In a hollow robot joint, wires pass through a motor shaft that spins at up to 3,200 rpm. A part on the output flange must shield them and carry the output's angle to an encoder at the rear. Distances run along the axis from the output flange's rear face.

- Flange: Ø25 bore, running 50.9 mm forward; a cable bush fills its last 4 mm.
- Spinning parts: Ø32 bore from 24.3 to 121.8 mm behind the face, then a Ø29 ring bore to 123.8 mm. A felt ring, cut to suit, seals the Ø32 gap.
- Encoder ring: Ø25 bore, standing on a Ø25 × 35 shim whose front is at 125 mm.
- Behind it: a ball bearing, Ø25 bore, from 130.5 to 134.5 mm, and a 3 mm round nut, M25 × 0.5.
- Plugs 19 mm across must pass.
- Magnetic encoder tracks lie close by.
- 1,600 a year.

The plugs set the bore at 20 mm and the spinning ring limits the outside to less than 29. I make the middle Ø28, which leaves 0.5 mm at that ring and 2 mm in the shaft.

Both ends are turned down from it. The front is Ø24.94, for a 0.03 mm glue line in the flange's bore, and its shoulder stops on the flange's rear face. The rear is Ø25 for shim, encoder ring, bearing and nut; the 1.5 mm step at 125 mm is what the nut clamps them against. The tube ends level with the nut, 184.4 mm long in all.

Drawn 6061 tube needs turning only at its ends. It is not magnetic, so it leaves the encoder's tracks alone. All mouths are chamfered, 0.4 mm at the bore, so that wires and plugs don't catch.

CAD program (OpenSCAD, mm):

```openscad
// Large cable tube. z runs rearward from the joint housing's front face; the output flange's rear face is at z = 31.7.

$fn = 96;

SEAM = 1.2;  // turning gap between a housing and the next link
BOND = 0.03;  // radial glue line
SEAL_WIDTH = 4;
SEAL_LAND = 1;
ROTOR_OVERHANG = 1;  // magnets beyond the stack
SHIM = 0.2;  // behind the rear ball bearing
END_FLOAT = 0.05;
REAR_LIP = 1.25;
GUIDE_DEPTH = 4;  // of the wire guide in the output flange
BOARD_THICK = 1.6;
SENSOR_HEIGHT = 0.9;
SENSOR_GAP = 0.4;
DISH = 2;  // the motor ring's floor, and the output's ring over it
RING_LIFT = 0.5;
OUTPUT_RING_THICK = 2.7;
SETTING_SHIM = 0.5;  // DIN 988 shims, picked from 0 to 1 thick, set the sensors' gap
SHIM_POCKET = 1.2;  // their room under the output's ring
DECK_THICK = 4.5;
DECK_RECESS = 1;
BOSS_HEIGHT = 2.5;

// Arm kit
bearing_width = 7;
tube = 28;
tube_seat = 25;
tube_bore = 20;

// Large joint, J1 and J2
socket = 18;
spline_seat = 56;
gear_width = 22;
gear_length = 55.3;
gear_boss_height = 10;
motor_stack = 32;
motor_winding = 6.5;
brake_height = 12;

// Heights along the joint's axis
face = -SEAM - socket;  // the output's outer face
gear_end = spline_seat + gear_width;
boss_seat = gear_end - gear_length;
front_bearing = gear_end + SEAL_WIDTH + SEAL_LAND;
bearing_shoulder = front_bearing + bearing_width;
stack_start = bearing_shoulder + 2 + ROTOR_OVERHANG;
stack_end = stack_start + motor_stack;
rear_bearing = stack_end + motor_winding + 1;
rear_lip = rear_bearing + bearing_width + END_FLOAT + SHIM;
carrier_end = rear_lip + REAR_LIP;
brake_end = carrier_end + brake_height;
shaft_end = brake_end + 0.5;
output_ring = shaft_end + DISH + RING_LIFT;
ring_seat = output_ring + SHIM_POCKET - SETTING_SHIM;  // the cable tube's shoulder
encoder_board = output_ring + OUTPUT_RING_THICK + SENSOR_GAP + SENSOR_HEIGHT;
deck = encoder_board + BOARD_THICK - DECK_RECESS;  // the drive carrier's underside
deck_top = deck + DECK_THICK;
drive_board = deck_top + BOSS_HEIGHT;
drive_top = drive_board + BOARD_THICK;

function point(corner) = [corner[0], corner[1]];

function toward(here, other, distance) =
    here + (other - here) / norm(other - here) * distance;

// An outline of (r, z) corners; a third number chamfers that corner.
function broken(corners) = let (n = len(corners)) [
    for (i = [0 : n - 1])
        let (
            corner = corners[i],
            here = point(corner),
            before = point(corners[(i + n - 1) % n]),
            after = point(corners[(i + 1) % n])
        )
        each len(corner) == 2
            ? [here]
            : [toward(here, before, corner[2]), toward(here, after, corner[2])]
];

module round_piece(corners) {
    rotate_extrude()
        polygon(broken(corners));
}

module cable_tube() {
    mouth = face + GUIDE_DEPTH;
    shoulder = boss_seat + gear_boss_height - 1;
    bore = tube_bore / 2;
    outer = tube / 2;
    bonded = tube_seat / 2 - BOND;
    journal = tube_seat / 2;

    round_piece([
        [bore, mouth, 0.4],
        [bonded, mouth, 0.3],
        [bonded, shoulder],
        [outer, shoulder],
        [outer, ring_seat],
        [journal, ring_seat],
        [journal, drive_top, 0.3],
        [bore, drive_top, 0.4]
    ]);
}

cable_tube();
```
